The inner pane of a vacuum oven's door floats on four sprung posts, one outside each corner. The glass cannot be drilled, so a holder has to join each corner to its post.

- Glass: 12.7 mm thick, corners R12, 3.5 kg in all.
- Post: 6 mm diameter, square to the glass, its axis 2 mm outside the lines of both edges.
- The holder slides 3 mm toward the door and 3.5 toward the chamber, and must let the pane tilt a little as it settles on its gasket.
- A spring of 14 mm outside diameter pushes it toward the chamber with 37 N, or 55 N at the end of its travel. A nut with a 14.2 mm flange stops it on the other side.
- The gasket's lip passes 29 mm from the post's axis, measured on the corner's diagonal.
- Hard metal must not touch the glass. About 100 °C.
- 8,000 a year.

Glass-filled nylon is softer than glass, slides on a steel post without grease and stays stiff at 100 °C. At 8,000 a year a small injection mould pays, and one shape serves all four corners.

A pocket takes the corner from both faces and both edges. It is 13.3 to 13.7 high, with draft, for 12.7 of glass and stands 0.5 off the edges, which leaves room for a bed of silicone. That holds the pane without holes and takes up its tolerance. The walls are 2.3 to 2.5. The shoe ends 23 mm from the post's axis, 6 short of the gasket's lip.

The eye is 14.6 to 15 mm across, so the spring and the nut's flange both bear fully. Its bore narrows from 7.5 to 7.1 with the mould's draft. On a 6 mm post that leaves at least 0.5 all round, and the pane can tilt without jamming.

The pocket opens sideways, across the bore, so the mould needs one slide.

The part in CadQuery (millimetres):

```python
"""Pane shoe. Takes a corner of the undrilled pane, bedded in silicone. Its eye slides on the post, wide enough for the pane to tilt."""

import math
import cadquery as cq

PANE_R = 12
PANE_T = 12.7
POST_OUT = 2
SHOE_WALL, SHOE_REACH, SHOE_EYE, SHOE_BORE, SHOE_BED = 2.5, 23, 15, 7.5, 0.5  # the last: room for the silicone
SHOE_H = PANE_T + SHOE_BED + 2 * SHOE_WALL
DRAFT = 0.6
EYE_FILLET = 1


def shoe_pocket():
    low, high, flare = SHOE_WALL, SHOE_H - SHOE_WALL, 2 * SHOE_REACH * math.tan(math.radians(DRAFT))
    # The pane's corner as seen from its post, the diagonal along +y.
    corner = (
        cq.Workplane("XY")
        .rect(3 * SHOE_REACH, 3 * SHOE_REACH, centered=False)
        .extrude(SHOE_H)
        .edges("|Z")
        .fillet(PANE_R)
        .rotate((0, 0, 0), (0, 0, 1), 45)
        .translate((0, (POST_OUT - SHOE_BED) * math.sqrt(2), 0))
    )
    gap = (
        cq.Workplane("YZ")
        .polyline([(0, low), (2 * SHOE_REACH, low - flare), (2 * SHOE_REACH, high + flare), (0, high)])
        .close()
        .extrude(2 * SHOE_REACH, both=True)
    )
    return corner.intersect(gap)


# The outline: a rounded corner that runs into the round eye through two fillets.
tip_y = (POST_OUT - SHOE_BED - SHOE_WALL) * math.sqrt(2)
half_width = SHOE_REACH - tip_y
round_y = tip_y + PANE_R * math.sqrt(2)  # centre of the corner's rounding
side = PANE_R / math.sqrt(2)

to_eye = SHOE_EYE / 2 + EYE_FILLET
to_round = PANE_R + EYE_FILLET
fillet_y = (round_y**2 + to_eye**2 - to_round**2) / (2 * round_y)
fillet_x = math.sqrt(to_eye**2 - fillet_y**2)

round_end = (fillet_x * PANE_R / to_round, round_y + (fillet_y - round_y) * PANE_R / to_round)
eye_end = (fillet_x * SHOE_EYE / 2 / to_eye, fillet_y * SHOE_EYE / 2 / to_eye)

shoe = (
    cq.Workplane("XY")
    .moveTo(-half_width, SHOE_REACH)
    .lineTo(-side, round_y - side)
    .tangentArcPoint((-round_end[0], round_end[1]), relative=False)
    .tangentArcPoint((-eye_end[0], eye_end[1]), relative=False)
    .tangentArcPoint(eye_end, relative=False)
    .tangentArcPoint(round_end, relative=False)
    .tangentArcPoint((side, round_y - side), relative=False)
    .lineTo(half_width, SHOE_REACH)
    .close()
    .extrude(SHOE_H, taper=DRAFT)
)
bore = cq.Workplane("XY").circle(SHOE_BORE / 2).extrude(SHOE_H, taper=DRAFT)

result = shoe.cut(shoe_pocket()).cut(bore)
```
